- A cover that hangs under each long edge of a slide's carriage, shields the guide blocks and carries a switch flag.
- Datum: the carriage's edge at mid-length, on its underside.
- The carriage is 600 mm long. M5 screws come down 10 mm in from the edge, at 0 and ±273 mm along, and reach 5.5 mm below the underside.
- The blocks' sides stand 16 mm in from the edge.
- The middle block has a grease nipple facing outward, 40.5 mm to the left of the middle, seen from outside at either edge, and 11 mm down. A pointed nozzle must reach it.
- The flag takes two M5 screws, 110 and 140 mm to the other side, 14 mm down.
- The beam's top lies 53 mm below the carriage.
- Loads are only knocks. 300 a year, both edges alike.

A bright steel angle needs no bending: it is sawn to the carriage's 600 mm, and one part serves both edges when turned end for end.

The hanging leg is 40 mm deep, which stays 13 mm above the beam. The short leg is milled back to 15 mm. With its heel 0.5 mm inside the carriage's edge, it clears the blocks by 0.5 mm.

S235 at 5 mm thick takes M5 threads directly, so neither the three fixing screws nor the flag needs nuts behind the skirt, where no hand fits. A 9 mm hole in front of the middle block's nipple lets the grease nozzle in without taking the skirt off. The part is chrome plated against rust.

CAD program (OpenSCAD, mm):

```openscad
// Skirt. An angle that hangs under the carriage's edge. It lies upside down, its heel on the y axis.

$fn = 96;
eps = 0.1;

BLOCK_H = 45;
BLOCK_L = 70;
CAP_L = 11;
PORT_Z = 34;  // the middle blocks are greased from the side, through the skirts
NOZZLE_D = 9;
CAR_L = 600;
ROW_Y = 273;
DRIVE_Y = 125;
SKIRT_H = 40;
SKIRT_W = 15;
SKIRT_T = 5;
SKIRT_X = 119.5;
SKIRT_SCREW_X = 110;
FLAG_PITCH = 30;
FLAG_DROP = 14;

// Evenly spaced places about zero.
function row(pitch, count) = [for (k = [0 : count - 1]) (k - (count - 1) / 2) * pitch];

PORT_Y = -(BLOCK_L + CAP_L) / 2;
FLAG_YS = [for (y = row(FLAG_PITCH, 2)) DRIVE_Y + y];

module hole(d) {
    translate([0, 0, -eps])
        cylinder(h = SKIRT_T + 2 * eps, d = d);
}

module skirt() {
    difference() {
        rotate([90, 0, 0])
            linear_extrude(CAR_L, center = true)
                union() {
                    square([SKIRT_W, SKIRT_T]);
                    square([SKIRT_T, SKIRT_H]);
                }

        for (y = row(ROW_Y, 3))
            translate([SKIRT_X - SKIRT_SCREW_X, y, 0])
                hole(5);

        // Two M5 for the user's switch flag
        for (y = FLAG_YS)
            translate([0, y, FLAG_DROP])
                rotate([0, 90, 0])
                    hole(5);

        translate([0, PORT_Y, BLOCK_H - PORT_Z])
            rotate([0, 90, 0])
                hole(NOZZLE_D);
    }
}

skirt();
```
